A small servo motor drives a toothed belt inside a robot's wrist, and the belt is tensioned by moving the motor 2 mm either way. This part carries it. The motor has a 60 mm square flange, 7 mm thick, a 50 mm spigot, 3 high, and four M5 × 12 screws on a 70 mm circle that enter from the motor's side. It hangs through a window in a casting, 70 mm along the belt and 84 across, which must stay shut. The casting can take M5 threads anywhere round the window. 45 mm from the shaft towards the driven pulley, the belt is 25 mm wide on either side of the centre line. On the other side the recess ends in a 59 mm radius, centred 14 mm behind the shaft. Belt pull is about 400 N. Yearly: 400.

Sliding, carrying and closing are all jobs for one flat plate. It is 112 × 96 × 6 mm and overlaps the window by 19 mm lengthways and 6 mm across, even when moved by 2 mm. S235 is laser-cut. The 50 mm seat for the motor's spigot is then bored, since it sets the pulley's position, and the plate is zinc-plated.

The motor's screws come from behind, so the plate holds their threads. 5 mm of screw engages in 6 mm of steel, one diameter.

Four slots, 5.5 mm wide, give the ±2 mm of travel. Towards the driven pulley they lie at ±36 mm, outside the belt, and can be tightened with the belt on. At the other end, where no belt runs, they close in to ±20 mm.

The two corners at that end are rounded by 24 mm. With the 8 mm of the other two, they would strike the recess's round end.

The part in FreeCAD (millimetres):

```python
"""Motor plate."""

import math
import FreeCAD as App
import Part
from FreeCAD import Vector


def polar(r, angle, x=0, y=0):
    return x + r * math.cos(math.radians(angle)), y + r * math.sin(math.radians(angle))


def ring(d, count, start=0):
    return [polar(d / 2, start + 360 * k / count) for k in range(count)]


def corners(w, h, x=0, y=0):
    return [(x + i * w / 2, y + j * h / 2) for i, j in ((1, -1), (1, 1), (-1, 1), (-1, -1))]


def slot(x, y, r, travel, height):
    """A slot cutter whose end centres lie `travel` to each side of x, y."""
    a, b = x - travel, x + travel
    outline = Part.Wire([
        Part.LineSegment(Vector(a, y - r, 0), Vector(b, y - r, 0)).toShape(),
        Part.Arc(Vector(b, y - r, 0), Vector(b + r, y, 0), Vector(b, y + r, 0)).toShape(),
        Part.LineSegment(Vector(b, y + r, 0), Vector(a, y + r, 0)).toShape(),
        Part.Arc(Vector(a, y + r, 0), Vector(a - r, y, 0), Vector(a, y - r, 0)).toShape(),
    ])
    return Part.Face(outline).extrude(Vector(0, 0, height))


# servo motor
SPIGOT, CIRCLE, SCREW = 50, 70, 5
MOTOR_PLATE_L, MOTOR_PLATE_W, MOTOR_PLATE_T = 112, 96, 6  # it shuts the window wherever it is set
MOTOR_PLATE_SLOTS, SLOT_TRAVEL = corners(90, 72)[:2] + corners(90, 40)[2:], 2  # all four lie clear of the belt
SLOT_R = 2.75
LEAD = 0.5

piece = Part.makeBox(MOTOR_PLATE_L, MOTOR_PLATE_W, MOTOR_PLATE_T,
                     Vector(-MOTOR_PLATE_L / 2, -MOTOR_PLATE_W / 2, 0))
for side, radius in ((1, 8), (-1, 24)):
    upright = [e for e in piece.Edges
               if e.BoundBox.ZLength > MOTOR_PLATE_T - 0.01
               and abs(e.CenterOfMass.x - side * MOTOR_PLATE_L / 2) < 0.01]
    piece = piece.makeFillet(radius, upright)

for x, y in MOTOR_PLATE_SLOTS:
    piece = piece.cut(slot(x, y, SLOT_R, SLOT_TRAVEL, MOTOR_PLATE_T))

# motor bore, with a lead on the motor's side
piece = piece.cut(Part.makeCylinder(SPIGOT / 2, MOTOR_PLATE_T))
piece = piece.cut(Part.makeCone(SPIGOT / 2 + LEAD, SPIGOT / 2, LEAD))

# tapped through for the motor's screws
for x, y in ring(CIRCLE, 4, 45):
    piece = piece.cut(Part.makeCylinder(SCREW / 2, MOTOR_PLATE_T, Vector(x, y, 0)))

result = piece
Part.show(result)
```
